A toy puppy has two floppy white ears, each sewn from two panels. This panel is the outside of the right ear and the lining of the left one, so 120,000 are needed a year.
- It meets its opposite panel edge to edge in one flat plane, and the two are sewn together all round.
- The ear's narrow end is sewn to the plush of the head, over no more than 20 mm.
- The head is 84 mm wide. To suit it, a finished ear is 60 to 80 mm long and 40 to 55 mm wide.
- It should look plump at its edge but hang limp and swing as the head turns.
- Children will carry the toy by an ear: the seams must hold a 90 N pull.
- Nothing hard or sharp inside.

Soft, limp and safe points to plush with nothing inside it. The panel is white plush, 2 mm thick with its pile, stretched over a pad to take its shape and then trimmed. Trimmed right at the seam, it would leave the stitches no cloth to hold in, and they would tear out of the cut edge well before the 90 N pull. So it has a seam allowance of 5 mm all round, drawn as it lies in the sewn ear: turned in flat under the roll, with its pile pressed down to 1 mm, since the room there is only 1.4 mm high at its lowest. The allowance is notched round the curves, short of the stitches, so that it lies flat.

Stuffing would make the ear stand out stiffly. Instead the panel rises in a hollow roll round its edge and falls to a thin, flat middle. The room under the roll is 1.4 to 3.8 mm high, fullest along one long edge. In the middle it is only 0.6 mm, so the two panels nearly touch there and the ear bends easily.

The ear is about 71 mm long and 48 mm wide. It narrows toward its root, which keeps the seam on the head short and lets the ear swing. The outline is lopsided, with its broad lobe to one side, so the other panel has to be its mirror image, seam allowance and all. The strength of the seams is to be tested by pulling.

The part in build123d (millimetres):

```python
"""Ear panel A."""

import math
from build123d import *

def sin(angle):
    return math.sin(math.radians(angle))


def cos(angle):
    return math.cos(math.radians(angle))


EAR_PILE, EAR_MIDDLE, EAR_WEB = 2, (41, -4), 0.6
EAR_SEAM, EAR_SEAM_T = 5, 1  # the seam allowance, and its thickness with the pile pressed flat
EAR_ROLL = ((1, -3.5, 2.4), (2.5, -0.5, 2.6), (7, 1.2, 2.8), (20, 3, 3.4), (38, 5.5, 3.8), (54, 7.5, 3.6), (61.5, 0.5, 3.4), (59, -11, 3.2), (53, -22, 2.8), (43.5, -30, 2.2), (35, -26.5, 1.6), (28, -17, 1.4), (20, -9.8, 1.8), (7, -8, 2.2), (2.5, -6.5, 2.3))


def rim(face):
    """Where a surface meets the middle plane."""
    return Wire([edge for edge in face.edges() if edge.length > 0.01 and abs((edge @ 0.5).Y) < 0.01])


def between(outer, inner):
    """The solid between two surfaces whose rims lie in one plane."""
    return Solid(Shell([*outer.faces(), *inner.faces(), Face(rim(outer), [rim(inner)])]))


def ear_spots(count):
    """Spots along the roll, each with the way out of the ear and the radius of the room there."""
    roll = Edge.make_spline([(u, r, v) for u, v, r in EAR_ROLL], periodic=True)
    spots = []
    for k in range(count):
        point, ahead = roll @ (k / count), roll @ ((k + 1) % count / count) - roll @ ((k - 1) % count / count)
        spots.append((Vector(point.X, 0, point.Z), Vector(-ahead.Z, 0, ahead.X).normalized(), point.Y))
    return spots


def ear_skin(grow, side, count=96):
    """One face of an ear, that far outside its room: rings over the roll at its edge and down to the thin, flat middle."""
    centre = Vector(EAR_MIDDLE[0], 0, EAR_MIDDLE[1])
    spots = ear_spots(count)
    rings = [[at + (out * cos(over) + Vector(0, side * sin(over), 0)) * (r + grow) for at, out, r in spots] for over in range(0, 91, 15)]
    rings += [[at + (centre - at) * k / 8 + Vector(0, side * (EAR_WEB + (r - EAR_WEB) * cos(15 * k) ** 2 + grow), 0) for at, _, r in spots] for k in range(1, 7)]
    sections = [Wire([Edge.make_spline(ring, periodic=True, parameters=list(range(count + 1)))]) for ring in rings]
    return Shell([Shell.make_loft(sections[:7]).face(), Shell.make_loft(sections[6:]).face(), Face(sections[-1])])


def ear_allowance(side, count=96):
    """The cloth beyond the stitches, turned in flat under the roll; the stitches run in the middle of the plush's thickness."""
    stitches = EAR_PILE / 2
    rings = [[at + out * (r + grow) for at, out, r in ear_spots(count)] for grow in (stitches, stitches - EAR_SEAM)]
    seam, edge = [Wire([Edge.make_spline(ring, periodic=True, parameters=list(range(count + 1)))]) for ring in rings]
    return Solid.extrude(Face(seam, [edge]), (0, side * EAR_SEAM_T, 0))


side = 1

with BuildPart() as panel:
    add(between(ear_skin(EAR_PILE, side), ear_skin(0, side)))
    add(ear_allowance(side))

result = panel.part
```
